Screws with heads up to 5.6 mm across and 10.4 mm long overall are blown out of a steel tube (7.94 mm outside, 5.94 inside) and on into a plastic hose, and an inductive ring must count each one on the way, which it can do only if no other metal lies inside it. Measured from the steel tube's end, the ring has an 8 mm bore, is 28 mm long and sits from 12 to 40 mm on one feeder and from 34 to 62 mm on the other. A soft sleeve with a 7.5 mm bore joins the hose and needs the last 8 mm of this piece. Air pulses come at up to 6 bar upstream through a throttle, operators want to see a jam, and 600 a year are used.

The piece must be non-metallic, tough against flying screws and clear. Polycarbonate rod meets all three, and at this number turning needs no mould. But turning and drilling leave the surfaces frosted, and a jam would hardly show: bore and outside must be vapour polished before the tube is glued in.

The bore is 6 mm. The largest head has 0.4 mm of play, and a 10.4 mm screw cannot turn over. The steel tube's bore is 0.06 mm smaller, so screws meet no step at the joint.

A socket, 8 mm wide and 12 mm deep, takes the steel tube and is glued. Round it the outside stays at 12.7 mm, which leaves a wall of 2.35 mm where the joint is levered. This thick part ends 10 mm past the steel, 2 mm before the nearer ring.

From there the stem is 7.94 mm, to slide through the ring and stretch the sleeve. It runs to 71 mm, so that the farther ring and the 8 mm of sleeve both fit, with 1 mm between. The same tube serves both feeders.

The model, in build123d:

```python
"""Sensor tube. No metal but the screw passes the ring sensor.

z runs the way the screws fly; z = 0 is where the steel tube's bend ends, 14 before the steel tube's own end.
"""

from build123d import *

UP = (0, 0, 1)
CUT = Mode.SUBTRACT
ON_BASE = (Align.CENTER, Align.CENTER, Align.MIN)
HOSE_D = 8
TUBE_D = 7.94
HOSE_BORE = 6
OUTLET_L = 14
SPOUT_ALONG, SPOUT_D = (2, 24, 85), 12.7  # the plastic tube through the ring sensor: its socket's mouth, its shoulder and its end, from the bend; the socket's outside


def at(point, way=UP, x=None):
    """A place whose z points along way."""
    return Plane(point, x_dir=x, z_dir=way).location


def outline(corners):
    """A sketch through corners (u, v) or (u, v, radius)."""
    points = [c[:2] for c in corners]
    if sum(a[0] * b[1] - b[0] * a[1] for a, b in zip(points, points[1:] + points[:1])) < 0:
        points.reverse()
    with BuildSketch() as sketch:
        Polygon(*points, align=None)
        for u, v, radius in [c for c in corners if len(c) == 3 and c[2]]:
            fillet(sketch.vertices().sort_by_distance((u, v, 0))[0], radius)
    return sketch.sketch


def rounds(points, way, d, length, mode=Mode.ADD):
    with Locations(*[at(p, way) for p in points]):
        Cylinder(d / 2, length, align=ON_BASE, mode=mode)


def drill(points, way, d, depth):
    rounds(points, way, d, depth, CUT)


def turned(profile, mode=Mode.ADD):
    """Revolves corners (r, z) about z."""
    revolve(Plane.XZ * outline(profile), Axis.Z, mode=mode)


(mouth, shoulder, end), r = SPOUT_ALONG, TUBE_D / 2
with BuildPart() as tube:
    turned([(0, mouth), (SPOUT_D / 2, mouth), (SPOUT_D / 2, shoulder), (r, shoulder), (r, end), (0, end)])
    drill([(0, 0, mouth)], UP, HOSE_BORE, end - mouth)
    drill([(0, 0, mouth)], UP, HOSE_D, OUTLET_L - mouth)

result = tube.part
```
